We need the inertia that sets the walking speed of a clockwork toy. It rocks on a fixed staff and carries the steel pallet that a star wheel strikes.

Datum: the staff's axis, and the motor's middle for heights.
- The staff is 1.6 mm, above a 3 mm shoulder at 2.55 mm. A fixed plate begins at 8.4 mm.
- The pallet is 1.2 mm thick, with a square hole of 4.54 mm across flats and 5.5 mm over the corners. It must sit centred on the star, which lies between 6.9 and 7.6 mm and reaches 6.8 mm from a centre 12 mm below the staff.
- Fore and aft there is room to 30 mm from the axis. A 3 mm post stands 7.9 mm above it.

The star has 8 teeth and drives with up to 7.2 N mm; it should be held to about 420 rpm. The swing is up to 8 degrees each way. Nobody will oil it after assembly. Volume: 100,000 a year.

Inertia grows with the square of the distance, and the room is fore and aft, so the mass goes into two round bobs. They are 8.5 mm across, 17 mm from the axis, on an arm 3 mm wide. Each weighs about 1.6 g, which gives 2 x 1.6 x 17² = 920 g mm². Whether that holds the star to 420 rpm is to be tested.

Sintered bronze is dense, and its pores hold oil, so the part is its own bearing on the staff. Pressing suits the flat, straight-sided shape with only two levels.

The body is 3.95 mm thick, from 2.7 to 6.65 mm. From there a square hub carries the pallet, centred on the star. The square is 4.5 mm across flats, with corners rounded to 5.6 mm that press into the hole. The hub ends 0.15 mm before the plate, which keeps the pallet from working off. The bore is 1.7 mm.

CAD program (build123d, mm):

```python
"""Pallet weight. The pallet is pressed on its square, and the fixed plate keeps it there.

z = 0 is the body's end, 2.7 mm from the motor's middle, and z runs toward that plate; x points up, and the arm lies along y.
PIVOT_Y, STAR_Y and RUNNER_Y are heights from the motor's middle with their sign turned.
"""

from build123d import *

PLATE = 0.6  # motor plates and wheels
HEAVY = 0.7  # the star's thickness
RUN, FLOAT, SLIP, LEAD_IN = 0.1, 0.15, 0.04, 0.3  # running play on a diameter, end float, play on a square, chamfer
MOTOR_Y = 9
INNER_Y = MOTOR_Y - PLATE
PIVOT_D = 1.6
PIVOT_Y = -2.55
STAR_Y = -6.9
PALLET_T = 1.2
PALLET_SEAT = (5.6, 4.5)
WEIGHT_D, WEIGHT_ARM, WEIGHT_WAIST, WEIGHT_HUB = 8.5, 17, 3, 7.6  # two bobs, whose inertia is meant to hold the star to about 420 rpm


def square_hole(d, across):
    """Takes the square of a round shaft, whose corners are what is left of d."""
    with BuildSketch() as hole:
        Circle(d / 2)
        Rectangle(across + SLIP, across + SLIP, mode=Mode.INTERSECT)
    return hole.sketch


def blanked(outline, thick):
    with BuildPart() as part:
        with BuildSketch():
            add(outline)
        extrude(amount=thick)
    return part.part


RUNNER_Y = PIVOT_Y - FLOAT  # the weight's end at the staff's shoulder
RUNNER_L = RUNNER_Y + INNER_Y - FLOAT
STAR_STEP = RUNNER_Y - STAR_Y  # from that end to the star's near face
PALLET_STEP = STAR_STEP - (PALLET_T - HEAVY) / 2


def weight_outline():
    with BuildSketch() as weight:
        Rectangle(WEIGHT_WAIST, 2 * WEIGHT_ARM)
        Circle(WEIGHT_HUB / 2)
        with Locations((0, -WEIGHT_ARM), (0, WEIGHT_ARM)):
            Circle(WEIGHT_D / 2)
        fillet([v for v in weight.vertices() if abs(abs(v.X) - WEIGHT_WAIST / 2) < 0.01], 1)
    return weight.sketch


def pallet_seat():
    return square_hole(PALLET_SEAT[0], PALLET_SEAT[1] - SLIP)


with BuildPart() as weight:
    add(blanked(weight_outline(), PALLET_STEP))
    extrude(pallet_seat(), amount=RUNNER_L)
    chamfer(weight.faces().sort_by(Axis.Z)[-1].edges(), LEAD_IN)
    Cylinder((PIVOT_D + RUN) / 2, 3 * RUNNER_L, mode=Mode.SUBTRACT)

result = weight.part
```
